Your part is the moving plate of a spring-applied holding brake. Springs push it onto a Ø45.4 friction disc; a magnet on its other side pulls it back 0.2 mm, or 0.35 mm when worn.

All positions are from the brake axis:
- magnet poles Ø28.4 to 35 and Ø44.4 to 57.6, with 0.26 mWb of flux to carry between them;
- six springs, Ø3.6, at r 25.8 every 60° from 0°, 64 N together;
- three Ø4.5 posts at r 25.8, 72/192/312°, which guide the plate and take its 0.48 N·m;
- three Ø4.5 screw heads at r 25.8, 44/164/284°, to be cleared;
- cable openings to keep free out to the rim: 13.6 wide from r 23.1 at 336°, 8 wide from r 24.2 at 262°, both with inner corners of R2;
- a Ø27.8 hub spinning in the middle.

The room is Ø58.4, and thickness may go to 2 mm. It runs dry, indoors. Make 1,500 a year.

The plate has to carry flux, so it is mild steel. The tightest section is the ring at the inner pole's edge: 2π × 17.5 × 1.5 = 165 mm², which gives 0.26 mWb / 165 mm² = 1.6 T. Mild steel still carries that, so 1.5 mm is enough.

It is a flat outline, laser-cut from 2 mm sheet. Both faces are then ground, because flatness and thickness go straight into a 0.2 mm air gap. Nickel plating keeps rust off.

The outside, Ø57.6, covers the outer pole, and the Ø29 bore clears the hub by 0.6 mm. Slots 4.7 mm wide slide on the posts with 0.1 mm each side; each post takes 0.48 / 3 / 0.0258 = 6 N. A closed hole there would leave only 0.65 mm to the rim, so the slots are open. Slots of 5.2 mm clear the screw heads. The springs all land on solid metal.

CAD program (build123d, mm):

```python
"""Brake armature."""

from build123d import *

BODY_D = 70
BRAKE_D = 57.6
BRAKE_BORE = 28.4
Z_POLE = 23.6
BRAKE_GAP = 0.2
BRAKE_PLATE_T = 1.5
DISC_T = 1.5
Z_ARMATURE = Z_POLE - BRAKE_GAP - BRAKE_PLATE_T
Z_DISC = Z_ARMATURE - DISC_T
BRAKE_R = 25.8
BRAKE_ANGLES = range(72, 360, 120)
BRAKE_MOUNT_ANGLES, BRAKE_MOUNT_SLOT_W = range(44, 360, 120), 5.2  # slots round the heads of the screws that hold the brake in place
BRAKE_SPACER = (2.7, 4.5, Z_POLE - Z_DISC)
PHASE_ANGLE = 336
PHASE_WAY_W = 13.6
PHASE_WAY_R = 23.1
LEAD_ANGLE = 262
LEAD_WAY_R = 24.2
LEAD_WAY_W = 8
WAY_CORNER = 2


def spokes(r, angles, z=0):
    return [Rot(0, 0, a) * Pos(r, 0, z) for a in angles]


def windows(*rows, z=0):
    """Rounded openings, each given by its angle, inner and outer radius, and width."""
    with BuildSketch(Plane.XY.offset(z)) as sketch:
        for angle, inner, outer, width in rows:
            with Locations(*spokes((inner + outer) / 2, [angle])):
                RectangleRounded(outer - inner, width, WAY_CORNER)
    return sketch.sketch


def lead_ways():
    """The brake's rim notches, which pass the motor plug and the thermistor's plug."""
    return windows((PHASE_ANGLE, PHASE_WAY_R, BODY_D / 2, PHASE_WAY_W), (LEAD_ANGLE, LEAD_WAY_R, BODY_D / 2, LEAD_WAY_W))


def rim_slots(r, angles, width, z):
    """Round-ended slots that run out through a rim."""
    with BuildSketch(Plane.XY.offset(z)) as sketch:
        with Locations(*spokes(r + 4, angles)):
            SlotCenterToCenter(8, width)
    return sketch.sketch


with BuildPart() as part:
    with BuildSketch():
        Circle(BRAKE_D / 2)
        Circle(BRAKE_BORE / 2 + 0.3, mode=Mode.SUBTRACT)
        add(lead_ways(), mode=Mode.SUBTRACT)
        add(rim_slots(BRAKE_R, BRAKE_ANGLES, BRAKE_SPACER[1] + 0.2, 0), mode=Mode.SUBTRACT)
        add(rim_slots(BRAKE_R, BRAKE_MOUNT_ANGLES, BRAKE_MOUNT_SLOT_W, 0), mode=Mode.SUBTRACT)
    extrude(amount=BRAKE_PLATE_T)

result = part.part
```
